This part holds the stator of a 630 W servo motor between two 90 mm square end shields and leads off about 70 W; we need 2,000 a year. Measured from its front joint face, it receives the front shield's 74 mm spigot (5 mm long), a steel stack 76.05 to 76.14 mm across from 14 to 64 mm, with a notch along its top, and at 86 mm the rear shield's 76 mm spigot (5 mm long); a 3 mm dowel enters each end 8 mm beside and 41 mm below the axis, and four M4 tie screws pass at 17.5 and 39.5 mm from the centre planes. The stack reacts 6 N m even 80 K warm, cooling air arrives from ducts in the rear shield's corners and must escape behind the front shield, and a terminal box on top needs an 18 × 9 mm lead passage at 76 mm and two M3 screws at 47 mm, 12.5 mm either side.

Air has to travel the full length beside a round stator in a square body, which suits an extrusion: the four corner ducts and the screw ports come with the 6063 profile. Between stator bore and ducts the wall is 2.5 mm, a short way for the heat.

The bore is 76 mm from the rear and steps to 74 mm at 14 mm. That step stops the stack, and all seats can be bored from the rear in one chucking, so they share an axis. Heated by 130 K the bore opens 0.23 mm, enough to drop over the stack. In service 80 K of warming can free the fit, so an M4 hole at 56 mm takes a screw into the stack's notch.

At the front, a neck turned to 94 mm over 9 mm cuts the ducts open and lets the air out. Lead-ins of 20° spare the spigots' O-rings. Dowel holes are 3.1 mm, so the spigots do the centring.

The model, in build123d:

```python
"""Stator housing.

z runs from the front joint face to the rear, and y is up.
Places named ..._X are measured from the motor's flange face, 24 mm ahead of that joint face.
"""

from math import cos, radians, sin, tan
from build123d import *

FLANGE, CORNER = 90, 4
FRONT_L = 24
HOUSING_L = 86
HOUSING_X = FRONT_L
REAR_X = HOUSING_X + HOUSING_L
SWING = 126  # clears the corners
SEAM_D = 119.6  # beyond it each joint face is chamfered, so that the seams are notched at the corners
BAND_W, BAND_H = 46, 0.7
NECK_D, NECK_L, TUBE_D = 94, 9, 81
DUCT_WALL, RAW_BORE = 2, 72.6
PORT, PORT_D = (17.5, 39.5), 4.5  # eight screw ports
REGISTER_D = 76
FRONT_REGISTER_D = 74  # a step under the stator's seat, so that both are bored from the rear in one chucking
DOWEL = (-8, -41)
DOWEL_SLIP = 3.1
DOWEL_ROOM = 4
STACK_X = 38
DOG_X = 80
BOX_SCREW_Y, BOX_SCREW_XS, BOX_THREAD = 12.5, (71, 140), 5.5  # the pair at 140 lies behind this part
PHASE_WAY_X = 100
WAY_L = 18
WAY_W = 9
PITCH = {2.5: 0.45, 3: 0.5, 4: 0.7, 6: 1}
DOWN = (Align.CENTER, Align.CENTER, Align.MAX)


def turned(point, angle):
    """A point turned about the origin; a corner radius behind it is kept."""
    x, y, *radius = point
    c, s = cos(radians(angle)), sin(radians(angle))
    return (x * c - y * s, x * s + y * c, *radius)


def around(point, count, start=0):
    return [turned(point, start + 360 * k / count) for k in range(count)]


def lean(height, angle):
    """What a drafted face loses over a height."""
    return height * tan(radians(angle))


TIE_PORTS = around(PORT, 4)
REAR_PORTS = around((-PORT[0], PORT[1]), 4)


def outline(corners):
    """A polygon; a corner given as (x, y, radius) is rounded."""
    area = sum(a[0] * b[1] - b[0] * a[1] for a, b in zip(corners, corners[1:] + corners[:1]))
    with BuildSketch() as sketch:
        Polygon(*[corner[:2] for corner in (corners if area > 0 else corners[::-1])], align=None)
        for x, y, *radius in corners:
            if radius:
                fillet(sketch.vertices().sort_by_distance((x, y, 0))[0], radius[0])
    return sketch.sketch


def section(corners):
    """The half section of a round feature, from corners (diameter, z)."""
    return Plane.XZ * outline([(d / 2, *rest) for d, *rest in corners])


def bore_section(contour):
    """The same, closed along the axis."""
    return section([(0, contour[0][1]), *contour, (0, contour[-1][1])])


def ring(outside, bore=0):
    with BuildSketch() as sketch:
        Circle(outside / 2)
        if bore:
            Circle(bore / 2, mode=Mode.SUBTRACT)
    return sketch.sketch


def lead_way(wider=0, rotation=0):
    with BuildSketch() as sketch:
        SlotOverall(WAY_L + wider, WAY_W + wider, rotation=rotation)
    return sketch.sketch


def drill_depth(size, thread):
    """Depth at full diameter of the core hole under a blind thread."""
    return thread + 2 * PITCH[size]


def drilled_hole(d, depth):
    """A blind hole from z = 0 downward, with the point of a 140 degree drill."""
    with BuildPart() as hole:
        revolve(section([(0, 0), (d, 0), (d, -depth), (0, -depth - lean(d / 2, 20))]), Axis.Z)
    return hole.part


def tapped_hole(size, thread):
    with BuildPart() as hole:
        add(drilled_hole(size - PITCH[size], drill_depth(size, thread)))
        Cylinder(size / 2, thread, align=DOWN)
    return hole.part


def from_front(points, z=0):
    """Places for holes that enter a face which looks toward the flange."""
    return [Location((x, y, z), (180, 0, 0)) for x, y in points]


def from_rear(points, z):
    return [Location((x, y, z)) for x, y in points]


def from_top(points):
    """Places (across, along) for holes that enter the top of the body."""
    return [Location((x, FLANGE / 2, z), (-90, 0, 0)) for x, z in points]


def seam_contour(face, way):
    """The chamfer on the corners of a joint face that looks that way."""
    return [(SEAM_D, face), (SEAM_D + 4, face - 2 * way), (SWING, face - 2 * way)]


def seam_cut(face, way):
    return section([*seam_contour(face, way), (SWING, face)])


def housing_profile():
    """The extrusion from which stator housing and brake housing are cut."""
    half, band = FLANGE / 2, BAND_W / 2
    low, end = half - BAND_H, half - CORNER + BAND_H
    side = [(half, band - BAND_H, 0.5), (low, band, 0.5), (low, end - BAND_H, 1)]
    side = [(x, -y, r) for x, y, r in reversed(side)] + side
    far, cut = low - DUCT_WALL, low - DUCT_WALL - CORNER / 2
    with BuildSketch() as duct:
        add(outline([(band, band), (far, band), (far, cut), (cut, far), (band, far)]))
        Circle(TUBE_D / 2, mode=Mode.SUBTRACT)
        fillet(duct.vertices(), 1)
    with BuildSketch() as profile:
        add(outline([turned(p, 90 * k) for k in range(4) for p in side]))
        Circle(RAW_BORE / 2, mode=Mode.SUBTRACT)
        with PolarLocations(0, 4):
            add(duct.sketch, mode=Mode.SUBTRACT)
        with Locations(*TIE_PORTS, *REAR_PORTS):
            Circle(PORT_D / 2, mode=Mode.SUBTRACT)
    return profile.sketch


def register_contour(face, way, depth, d=REGISTER_D):
    """A bore for a spigot or the stator, with a 20 degree lead-in for the O-ring."""
    return [(d + 2 * lean(1, 20), face), (d, face + way), (d, face + way * depth)]


HOUSING_FRONT_BORE = register_contour(0, 1, STACK_X - HOUSING_X, FRONT_REGISTER_D)
HOUSING_REAR_BORE = register_contour(HOUSING_L, -1, REAR_X - STACK_X)

with BuildPart() as housing:
    extrude(housing_profile(), HOUSING_L)
    # The neck opens the air ducts
    extrude(ring(SWING, NECK_D), NECK_L, mode=Mode.SUBTRACT)
    revolve(seam_cut(HOUSING_L, 1), Axis.Z, mode=Mode.SUBTRACT)
    # Register for the front shield; stator seat with its shoulder
    for contour in (HOUSING_FRONT_BORE, HOUSING_REAR_BORE):
        revolve(bore_section(contour), Axis.Z, mode=Mode.SUBTRACT)
    with Locations(*from_front([DOWEL]), *from_rear([DOWEL], HOUSING_L)):
        add(drilled_hole(DOWEL_SLIP, DOWEL_ROOM), mode=Mode.SUBTRACT)
    # Way for the phase leads and threads under the terminal box
    with BuildSketch(*from_top([(0, PHASE_WAY_X - HOUSING_X)])):
        add(lead_way())
    extrude(amount=-FLANGE / 4, mode=Mode.SUBTRACT)
    with Locations(*from_top([(0, DOG_X - HOUSING_X)])):
        Cylinder(4 / 2, FLANGE / 4, align=DOWN, mode=Mode.SUBTRACT)
    with Locations(*from_top([(side * BOX_SCREW_Y, BOX_SCREW_XS[0] - HOUSING_X) for side in (-1, 1)])):
        add(tapped_hole(3, BOX_THREAD), mode=Mode.SUBTRACT)

result = housing.part
```
